A spring-applied brake at the back of a small servo motor is released by an electromagnet. This piece is the magnet's outer iron and the brake's frame. z = 0 is the pole face, rearward positive.

- Armature: a 32.6 mm steel disc in front, with a 0.15 gap.
- Six springs push it away: 2.6 mm outside, 12.5 N each, 10.15 long as fitted, on a 28.5 mm circle from 30°.
- Three spacers with M2 screws on the same circle at 0, 120 and 240°.
- Coil: 23.6 outside, 16.2 inside, from z = 1 to 23.
- An inner pole with a 13 mm stem is pressed in from the front; its shoulder sits at z = 23 and its face, 22.97 ± 0.01 in front of that, at z = 0.03, so that the armature drops when the current stops.
- Coil connector, 4.25 wide, at 180°, z = 0.4 to 3.6, facing outward.
- Housing: 33 mm seat from z = 23 to its shoulder at z = 27, 33.5 mm bore in front; three M2 screws from behind on 28.5, first at 60°.
- Up to about 97 °C. 3,000 a year.

The piece must lead flux from the inner pole round the coil to the armature, so it has to be soft magnetic iron in one piece. 11SMnPb30 does that and turns quickly; zinc keeps off rust.

It is a cup 32.96 across and 27 long. The coil's window is 24 mm wide and 23 deep, which leaves a wall of 4.5 and a back of 4. All springs and screws go into that wall, on the one circle: the 2.8 mm spring pockets, 10 deep, leave about 0.8 mm on each side. The M2 threads come from both ends at different angles.

The back is bored 13 mm for the pressed stem. The pole face is ground from the window's floor, because the inner pole sits on that floor, and the distance between the two decides how far the inner pole stands back. That depth is held to 23 ± 0.01, which with the pole's own ± 0.01 keeps the 0.03 between 0.01 and 0.05. A notch 4.4 wide and 3.6 deep lets the coil's connector out through the wall.

CAD program (build123d, mm):

```python
"""Brake yoke."""

import math
from build123d import *

SLIP = 0.02  # off a spigot in an H7 bore
PITCH = {2: 0.4, 3: 0.5, 4: 0.7, 6: 1.0, 8: 1.25}
POINT = 0.3  # a 118 degree drill point, in diameters


def around(count, start=0.0):
    return [start + k * 360 / count for k in range(count)]


def polar(r, angle):
    return r * math.cos(math.radians(angle)), r * math.sin(math.radians(angle))


def circle_of(diameter, angles):
    return [polar(diameter / 2, a) for a in angles]


YOKE_D = 33
YOKE_L = 27
COIL_WINDOW_D = 24
COIL_WINDOW_L = 23
POLE_SEAT_D = 13
BRAKE_PCD = 28.5
SPACER_ANGLES = around(3)
SPRING_ANGLES = around(6, 30)
YOKE_ANGLES = around(3, 60)
YOKE_THREAD = (5.2, 6.6)
POCKET_D = 2.8
POCKET_DEPTH = 10
YOKE_LEAD_W, YOKE_LEAD_Z = 4.4, 3.6  # a notch for the coil's header
YOKE_OUTSIDE = [(YOKE_D - 2 * SLIP, 0, "C0.2"), (YOKE_D - 2 * SLIP, YOKE_L, "C0.5")]
YOKE_INSIDE = [(COIL_WINDOW_D, 0, "C0.2"), (COIL_WINDOW_D, COIL_WINDOW_L), (POLE_SEAT_D, COIL_WINDOW_L, "C0.3"), (POLE_SEAT_D, YOKE_L)]


def turned(outside, inside=()):
    """The half section of a turned piece: the outside from front to rear, and the bore likewise."""
    corners = [*outside, *inside[::-1]] if inside else [(0, outside[0][1]), *outside, (0, outside[-1][1])]
    with BuildSketch(Plane.XZ) as section:
        Polygon(*[(c[0] / 2, c[1]) for c in corners], align=None)
        for d, z, edge in (c for c in corners if len(c) > 2):
            corner = section.vertices().sort_by_distance((d / 2, z, 0))[0]
            (chamfer if edge[0] == "C" else fillet)(corner, float(edge[1:]))
    return section.sketch


def drilled(d, depth):
    """A blind hole with its drill point, from z = 0 down."""
    with BuildPart() as hole:
        revolve(turned([(d, -depth), (d, 0)], [(0, -depth - POINT * d), (0, 0)]), Axis.Z)
    return hole.part


def tapped(d, depths):
    """A blind tapped hole, from z = 0 down: the depths of thread and of drilling."""
    with BuildPart() as hole:
        Cylinder(d / 2, depths[0], align=(Align.CENTER, Align.CENTER, Align.MAX))
        add(drilled(round(d - PITCH[d], 1), depths[1]))
    return hole.part


UP = (Align.CENTER, Align.CENTER, Align.MIN)

with BuildPart() as yoke:
    revolve(turned(YOKE_OUTSIDE, YOKE_INSIDE), Axis.Z)
    with Locations(*circle_of(BRAKE_PCD, SPRING_ANGLES)):
        Cylinder(POCKET_D / 2, POCKET_DEPTH, align=UP, mode=Mode.SUBTRACT)
    with Locations(*[Pos(x, y) * Rot(180, 0, 0) for x, y in circle_of(BRAKE_PCD, SPACER_ANGLES)], *[Pos(x, y, YOKE_L) for x, y in circle_of(BRAKE_PCD, YOKE_ANGLES)]):
        add(tapped(2, YOKE_THREAD), mode=Mode.SUBTRACT)
    with Locations((-YOKE_D / 2, 0, 0)):
        Box(YOKE_D - COIL_WINDOW_D + 2, YOKE_LEAD_W, YOKE_LEAD_Z, align=UP, mode=Mode.SUBTRACT)

result = yoke.part
```
